A small quadcopter needs a circuit board that carries its controller, radio and motor switches, and ties the motors and battery together electrically. Measure from the board's centre, in mm.

- Held by four M3 screws, heads 5.6 across, at (±20.3, ±8.7), on 5 mm diameter spacers.
- Four two-pin motor sockets, each with its pair of pins centred at (±13.5, ±15.8), in line along y at 1.25 pitch. One six-pin programming socket, its row of pins along x and centred at (2.6, 16), same pitch. All pins are 0.3 square.
- Two AWG 22 battery wires soldered at (12, 11.6) and (14.4, 11.6), carrying up to 9.4 A for a moment.
- A radio module 16 x 16 centred at (-3.1, -4.5).
- Propellers 47 across turn about (±37.5, ±37.5); the board may not reach under them.
- It flies, so keep it light. It must survive 1 m drops.
- 200 needed a year.

The propeller discs come within 53 - 23.5 = 29.5 mm of the centre along each diagonal. A 36 mm square has its corners at 25.5 mm, which leaves 4 mm of clearance and still holds the radio and all the sockets.

The screws lie outside that square, so four round ears of 3.3 mm radius reach out to them. Each ear is 6.6 mm across and fully backs a 5.6 mm screw head. Small fillets ease the corners where the ears join the edge.

The material is FR4, etched and drilled by a board supplier. At 1 mm thick the square weighs 36 x 36 x 1 mm³ x 1.85 mg = 2.4 g; at 1.6 mm it would weigh 3.8 g.

Pin holes are 0.5 mm, since a 0.3 mm square pin measures 0.42 mm across its corners. The battery wires get 1.1 mm holes and the screws 3.2 mm.

The part in build123d (millimetres):

```python
"""Flight board."""

from build123d import *

BOARD_SIZE, BOARD_T, EAR_R, BOARD_HOLE_D = 36, 1, 3.3, 3.2
EAR_X, EAR_Y = 20.3, 8.7
EARS = [(sx * EAR_X, sy * EAR_Y) for sy in (-1, 1) for sx in (-1, 1)]
PICO_PITCH = 1.25
PICO_HOLE = 0.5
SOCKET_X = 13.5
SOCKET_Y = 15.8
HEADER_AT = (2.6, 16)
HEADER_PINS = 6
PIGTAIL_HOLE = 1.1
PIGTAIL_HOLES = [(12, 11.6), (14.4, 11.6)]


def row(count, pitch):
    return [(k - (count - 1) / 2) * pitch for k in range(count)]


SOCKET_PLACES = [(-SOCKET_X, -SOCKET_Y), (SOCKET_X, -SOCKET_Y), (SOCKET_X, SOCKET_Y), (-SOCKET_X, SOCKET_Y)]
SOCKET_PINS = [(x, y + step) for x, y in SOCKET_PLACES for step in row(2, PICO_PITCH)]
HEADER_PIN_PLACES = [(HEADER_AT[0] + step, HEADER_AT[1]) for step in row(HEADER_PINS, PICO_PITCH)]

with BuildPart() as board:
    with BuildSketch() as plan:
        Rectangle(BOARD_SIZE, BOARD_SIZE)
        with Locations(EARS):
            Circle(EAR_R)
        fillet([v for v in plan.vertices() if abs(abs(v.X) - BOARD_SIZE / 2) < 0.01 and abs(v.Y) < EAR_Y + EAR_R], 0.6)
        with Locations(EARS):
            Circle(BOARD_HOLE_D / 2, mode=Mode.SUBTRACT)
        with Locations(SOCKET_PINS + HEADER_PIN_PLACES):
            Circle(PICO_HOLE / 2, mode=Mode.SUBTRACT)
        with Locations(PIGTAIL_HOLES):
            Circle(PIGTAIL_HOLE / 2, mode=Mode.SUBTRACT)
    extrude(amount=BOARD_T)

result = board.part
```
